This upright side wall joins a cleaning robot's floor, wheel suspension and middle deck. Datum: floor midway between the drive wheels; x aft, y right, z up.

- Inner face at y = −178.
- Stands on the floor plate, z = 78, x = −162 to −37, and on a castor pad with a slot 20.2 long at x = 175.
- Front bulkhead: x = −43 to −37, with a 20 high tongue at z = 205. Rear bulkhead: x = 136 to 142.
- Suspension: M12 pivot at x = −146, z = 100; M6 stop at x = −76, z = 100.
- Wheel axle: x = 0, z = 70. Its end and M16 nut, 28 across corners, reach in through the wall's plane to y = −174, and rise 10 with the wheel; the wall must clear them.
- Spring lug: 8 thick, 40 wide, with a 20 wide tongue at x = −76, z = 263. It takes 800 N upward at y = −214.
- Deck underside z = 368; M6 posts at x = −80 and 135, y = −205.
- Sensor cables cross near x = 20, z = 305.
- Its mirror twin must clear a belt drive, x = 41 to 111, up to z = 207.
- 300 a year, indoors.

One wall has to collect the suspension, both bulkheads and the deck, so I cut it from 6 mm S235 and bend it once. The bend turns the top outward into a lip that ends at y = −221, which puts metal under the posts at −205.

The spring lug sets the thickness. Its 800 N acts 30 mm outside the wall, giving 24 N m. If only the lug's 40 mm width carried that, the stress would be 24,000 / (40 × 6² / 6) = 100 MPa, well under the 235 MPa yield.

Slots for the bulkhead and lug tongues, and a tenon into the castor pad, locate the parts for welding. They have 0.2 mm play.

A notch from x = 28 to 116, up to z = 218, clears the twin's belt drive by at least 5 mm. Keeping it on both sides lets one flat pattern serve both frames, bent opposite ways. A 70 × 42 mm window passes the cables. The pivot and stop threads are tapped after welding.

The model, in CadQuery:

```python
"""Left frame."""

import cadquery as cq

FAR = 500  # beyond every piece

DECK_Z = 368
POST_SPOTS = [(x, -205) for x in (-80, 135)]
FLOOR_Z = 70
FLOOR_T = 8
FLOOR_REAR = -37
FLOOR_TOP = FLOOR_Z + FLOOR_T
FRAME_Y, FRAME_T, FRAME_BEND_R, FRAME_LIP = 178, 6, 8, 221
FRAME_OUT = FRAME_Y + FRAME_T
FRAME_OUTLINE = [(-162, FLOOR_TOP), (FLOOR_REAR, FLOOR_TOP), (FLOOR_REAR, 102), (28, 102), (28, 218), (116, 218), (116, FLOOR_TOP),
                 (206, FLOOR_TOP), (206, 270), (153, 330), (153, FAR), (-98, FAR), (-98, 345), (-150, 310), (-150, 135), (-162, 120)]
FRAME_RADII = [0, 0, 6, 6, 12, 12, 0, 0, 10, 10, 0, 0, 5, 10, 10, 10]
TENON_W, TENON_L, TENON_PLAY, WALL_TENON_Z = 20, 5, 0.2, 205  # front bulkhead, castor pads and spring lugs are tenoned to the frames
BULKHEAD_T = 6
FRONT_WALL_X = -43
ARM_T = 6
ARM_PIVOT = (-146, 100)
ARM_STOP_REACH = 70
PIVOT_THREAD = 12
SPRING_X = -76
SPRING_L = 80
SEAT_T = 2
CAP_T = 6
CAP_SOCKET = 8
PRELOAD_L = 45
ARM_TAB_Z = 136
SPRING_LUG_T = 8
SEAT_Z = ARM_TAB_Z + ARM_T
SPRING_TOP = SEAT_Z + SEAT_T + SPRING_L
SPRING_LUG_TOP = SPRING_TOP + CAP_T - CAP_SOCKET + PRELOAD_L
CASTOR_X = 175


def near(x, y, z):
    return cq.selectors.NearestToPointSelector((x, y, z))


def side():
    """Sketch plane on the inner face, with (x, z) coordinates; extrusions run outward through the sheet."""
    return cq.Workplane("XZ", origin=(0, -FRAME_Y, 0))


# bent sheet
frame = (
    cq.Workplane("YZ")
    .polyline([(-FRAME_LIP, DECK_Z), (-FRAME_Y, DECK_Z), (-FRAME_Y, FLOOR_TOP),
               (-FRAME_OUT, FLOOR_TOP), (-FRAME_OUT, DECK_Z - FRAME_T), (-FRAME_LIP, DECK_Z - FRAME_T)])
    .close()
    .extrude(FAR, both=True)
    .edges(near(0, -FRAME_Y, DECK_Z)).fillet(FRAME_BEND_R + FRAME_T)
    .edges(near(0, -FRAME_OUT, DECK_Z - FRAME_T)).fillet(FRAME_BEND_R)
)

# outline
outline = cq.Workplane("XZ").polyline(FRAME_OUTLINE).close().extrude(FAR, both=True)
for (x, z), radius in zip(FRAME_OUTLINE, FRAME_RADII):
    if radius:
        outline = outline.edges(near(x, 0, z)).fillet(radius)
frame = frame.intersect(outline)

# castor pad tenon
frame = frame.union(side().center(CASTOR_X, FLOOR_TOP).rect(TENON_W, 2 * TENON_L).extrude(FRAME_T))

# mortises for the front bulkhead and the spring lug
frame = frame.cut(
    side().center(FRONT_WALL_X + BULKHEAD_T / 2, WALL_TENON_Z)
    .rect(BULKHEAD_T + TENON_PLAY, TENON_W + TENON_PLAY).extrude(FRAME_T)
)
frame = frame.cut(
    side().center(SPRING_X, SPRING_LUG_TOP - SPRING_LUG_T / 2)
    .rect(TENON_W + TENON_PLAY, SPRING_LUG_T + TENON_PLAY).extrude(FRAME_T)
)

# cable window
frame = frame.cut(side().center(20, 305).rect(70, 42).extrude(FRAME_T).edges("|Y").fillet(10))

# arm pivot, arm stop and post holes
frame = frame.cut(side().center(*ARM_PIVOT).circle(PIVOT_THREAD / 2).extrude(FRAME_T))
frame = frame.cut(side().center(ARM_PIVOT[0] + ARM_STOP_REACH, ARM_PIVOT[1]).circle(6 / 2).extrude(FRAME_T))
frame = frame.cut(
    cq.Workplane("XY", origin=(0, 0, DECK_Z)).pushPoints(POST_SPOTS).circle(6 / 2).extrude(-FRAME_T)
)

result = frame
```
